- First gear of a small servo, fixed on the motor's shaft. Datum: shaft axis, with z 0 at 0.2 mm above the lower end of the shaft's flat.
- Shaft: 1.5 mm, with a flat 0.6 mm from the axis over the last 2.6 mm.
- It drives a plastic wheel 8.2 mm away, from z 0.3 to 2.3: 47 teeth, module 0.3, 20° pressure angle, profile shift −1.15. The ratio is 47:9.
- The motor's front boss ends at z −0.5. A fixed roof lies at z 2.6.
- It turns at up to 15,000 rpm in both directions and carries 5.5 mN·m at stall.
- Greased, in a closed case that gets hot after stalls.
- 200,000 a year.

Nine teeth at module 0.3 make a very small gear: 3.54 mm over the tips and 2.28 mm at the roots. Around a 1.48 mm bore that leaves only 0.4 mm of wall. A plastic pinion that thin would relax its grip on a hot shaft, so this one is brass.

The blank is turned from bar, the bore is broached with its flat, and the teeth are hobbed straight through, open at both ends. The bore is 0.02 mm tight on the shaft. That press holds the pinion in place, while the flat carries the torque in both directions.

A profile shift of 0.55 avoids the undercut that nine plain teeth would have, and thickens the roots. Each tooth is thinned by 0.02 mm for backlash. The length of 2.4 mm covers the wheel's 2 mm face at both ends and stays 0.2 mm under the roof. The upper tips are bevelled by 0.15 mm.

The part in CadQuery (millimetres):

```python
"""Motor pinion."""

import math
import cadquery as cq

PRESSURE_ANGLE = 20
PINION_TIP_D = 3.54
# module, teeth, shift, tip_d, thinning: of each tooth, as a share of the module
MOTOR_PINION = (0.3, 9, 0.55, PINION_TIP_D, 0.07)
PINION_H, PINION_BORE, PINION_EDGE = 2.4, 1.48, 0.15  # pressed on the motor's 1.5 shaft, whose flat drives it
MOTOR_SHAFT_D = 1.5
MOTOR_FLAT = 0.6


def polar(radius, angle):
    return radius * math.cos(angle), radius * math.sin(angle)


def toothed(gear):
    """Involute teeth with full round roots; the first tooth points along +x."""
    module, teeth, shift, tip_d, thinning = gear
    alpha, pitch = math.radians(PRESSURE_ANGLE), 2 * math.pi / teeth
    base = module * teeth / 2 * math.cos(alpha)
    tip, root = tip_d / 2, module * (teeth / 2 - 1.25 + shift)
    involute = lambda a: math.tan(a) - a
    at_base = (math.pi / 2 + 2 * shift * math.tan(alpha) - thinning) / teeth + involute(alpha)
    half_tooth = lambda r: at_base - involute(math.acos(base / r))
    # the root's round runs into the flank at a tangent, on this pinion just above the base circle
    centre = base
    for _ in range(20):
        centre = max(base, root + base * (pitch / 2 - half_tooth(centre)))
    start = math.hypot(base, max(0, math.sqrt(centre**2 - base**2) - (centre - root)))
    flank = [(r, half_tooth(r)) for r in (start + (tip - start) * (k / 4) ** 1.5 for k in range(5))]

    outline = cq.Workplane("XY").moveTo(*polar(start, -flank[0][1]))
    for k in range(teeth):
        turn = k * pitch
        rising = [polar(r, turn - half) for r, half in flank]
        falling = [polar(r, turn + half) for r, half in reversed(flank)]
        outline = (
            outline.spline(rising[1:], includeCurrent=True)
            .threePointArc(polar(tip, turn), falling[0])
            .spline(falling[1:], includeCurrent=True)
            .threePointArc(polar(root, turn + pitch / 2), polar(start, turn + pitch - flank[0][1]))
        )
    return outline.close()


def motor_flat(height):
    """What the flat takes off the motor's shaft."""
    return (
        cq.Workplane("XY")
        .box(MOTOR_SHAFT_D, MOTOR_SHAFT_D, height, centered=(False, True, False))
        .translate((MOTOR_FLAT, 0, 0))
    )


tip, edge = PINION_TIP_D / 2, PINION_EDGE
blank = (
    cq.Workplane("XZ")
    .polyline([(0, 0), (tip, 0), (tip, PINION_H - edge), (tip - edge, PINION_H), (0, PINION_H)])
    .close()
    .revolve(360, (0, 0, 0), (0, 1, 0))
)
bore = cq.Workplane("XY").circle(PINION_BORE / 2).extrude(PINION_H).cut(motor_flat(PINION_H))

result = blank.intersect(toothed(MOTOR_PINION).extrude(PINION_H)).cut(bore)
```
